On the spindle of a wafer prealigner, two 17 x 26 x 5 ball bearings stand with 61 mm between their inner rings. A locknut at the lower end clamps both inner rings toward a 19.5 mm shoulder on the spindle, and something between them must pass this force on so that it does not go through the balls. The spindle is 17 mm in diameter. A fixed wave washer with a 21 mm bore surrounds the space next to the lower bearing, and the housing's bore beyond it is 23 mm. The part turns with the spindle at up to 60 rpm. We build 300 spindles a year, with one of these in each.

A plain tube does this job. It is turned from stainless 303, which needs no coating that could wear off inside the bearing housing, then deburred and passivated.

The 61 mm length sets the distance between the inner rings, so the end faces must be square and parallel. The bore is 17.1 mm and slides over the spindle.

The outside is 19.5 mm, the same as the spindle's shoulder, so both inner rings are pressed over the same width. It clears the fixed washer by 0.75 mm all round. The section is π/4 x (19.5² - 17.1²) = 69 mm², so each kilonewton of clamping force adds only 14.5 MPa.

The part in build123d (millimetres):

```python
"""Spindle sleeve. Stands between the inner rings, so that the locknut's force passes no ball"""

from build123d import *

CARRIAGE_Z = 77
RING_SHOULDER_R = 9.75
SPINDLE_D = 17
UPPER_BEARING_Z = 143
SPINDLE_BEARING = (SPINDLE_D, 26, 5)  # 6803
SLEEVE_Z, SLEEVE_BORE = CARRIAGE_Z + SPINDLE_BEARING[2], SPINDLE_D + 0.1
STANDING = (Align.CENTER, Align.CENTER, Align.MIN)
CUT = Mode.SUBTRACT


def disc(d, start, end, at=(0, 0), mode=Mode.ADD):
    with Locations((*at, start)):
        Cylinder(d / 2, end - start, align=STANDING, mode=mode)


outer = 2 * RING_SHOULDER_R
bore = SLEEVE_BORE
long = UPPER_BEARING_Z - SLEEVE_Z

with BuildPart() as part:
    disc(outer, 0, long)
    disc(bore, 0, long, mode=CUT)

result = part.part
```
